- Covers one side of a vacuum pump's top, between its round neck and a magnet yoke, where users see it. It carries no load.
- Datum: the pump's centreline at its mounting face; x sideways, z up.
- Neck: 120 mm across up to z = 287.5, then tapering to 114.
- Front and back panels: lips with their tops at z = 289.2, flat from y = ±60 to ±64.2. Their side faces lie at x = 73.5, with M4 threads in welded bosses behind them at y = ±44, z = 266.
- Yoke, fitted later: mouth at x = 75, top at z = 290. It should hide the screws.
- A 152 mm flange overhead blocks the way down, so the part slides in sideways from about 60 mm out. It passes a guide 40 mm wide with its top at z = 283, and below that a pocket 58.4 mm wide.
- Bakes to 450 °C.
- 1000 a year.

What shapes this cover is its way in: it can't drop past the flange, so it must slide over the yoke guide. It is one piece of 0.76 mm 304L, laser cut, bent once and polished. Stainless needs no paint, which a 450 °C bake would spoil.

The flat top rests on the panels' lips and ends level with the yoke at z = 290. It is 128.5 mm deep, so it stops where the lips' bends begin and lies flat. A notch of 60 mm radius, centred 7 mm out from the centreline, clears the neck.

The bent skirt ends at z = 283.5, 0.5 mm above the guide. Only two ears, 16 mm wide, reach down to the screws. Their inner edges are 36 mm from the middle, so they pass outside the guide (20 mm) and the pocket (29.2 mm).

The ears lap over the panels, so the same screws hold both. Holes of 5 mm allow for bosses that welding has shifted. The outer face, at x = 74.3, stays 0.7 mm short of the yoke.

The part in CadQuery (millimetres):

```python
"""Neck trim."""

import cadquery as cq

WALL_T = 3.04
COVER_T, COVER_R = 0.76, 1
WIDTH, DEPTH, HEIGHT = 392, 132, 290
YOKE_X = 75  # the yokes' mouths
M4_LOOSE = 5
COVER_X = YOKE_X - 1.5
FOOT_H = 10
BODY_TOP = HEIGHT - FOOT_H
COVER_SCREW_Y, COVER_SCREW_Z = 44, (25, 266)
TRIM_X, TRIM_Y, TRIM_R, EAR_W = 7, DEPTH / 2 - COVER_R - COVER_T, 60, 16
SKIRT_Z = BODY_TOP + WALL_T + 0.5  # the trim's skirt clears the yoke guide

EAR_Z = COVER_SCREW_Z[1] - EAR_W / 2
BEND_R = COVER_R + COVER_T  # outside radius of the bend

trim = (
    cq.Workplane("XZ")
    .moveTo(TRIM_X, HEIGHT)
    .lineTo(COVER_X - COVER_R, HEIGHT)
    .tangentArcPoint((BEND_R, -BEND_R))
    .lineTo(COVER_X + COVER_T, EAR_Z)
    .lineTo(COVER_X, EAR_Z)
    .lineTo(COVER_X, HEIGHT - BEND_R)
    .tangentArcPoint((-COVER_R, COVER_R))
    .lineTo(TRIM_X, HEIGHT - COVER_T)
    .close()
    .extrude(TRIM_Y, both=True)
)
trim = trim.cut(cq.Workplane("XY").center(TRIM_X, 0).circle(TRIM_R).extrude(HEIGHT + 1))

# below the skirt only two ears stay
ears = (
    cq.Workplane("XY")
    .pushPoints([(0, -COVER_SCREW_Y), (0, COVER_SCREW_Y)])
    .rect(WIDTH, EAR_W)
    .extrude(SKIRT_Z)
)
trim = trim.cut(cq.Workplane("XY").rect(WIDTH, DEPTH).extrude(SKIRT_Z).cut(ears))

screw_holes = (
    cq.Workplane("YZ")
    .pushPoints([(-COVER_SCREW_Y, COVER_SCREW_Z[1]), (COVER_SCREW_Y, COVER_SCREW_Z[1])])
    .circle(M4_LOOSE / 2)
    .extrude(WIDTH / 2)
)
result = trim.cut(screw_holes)
```
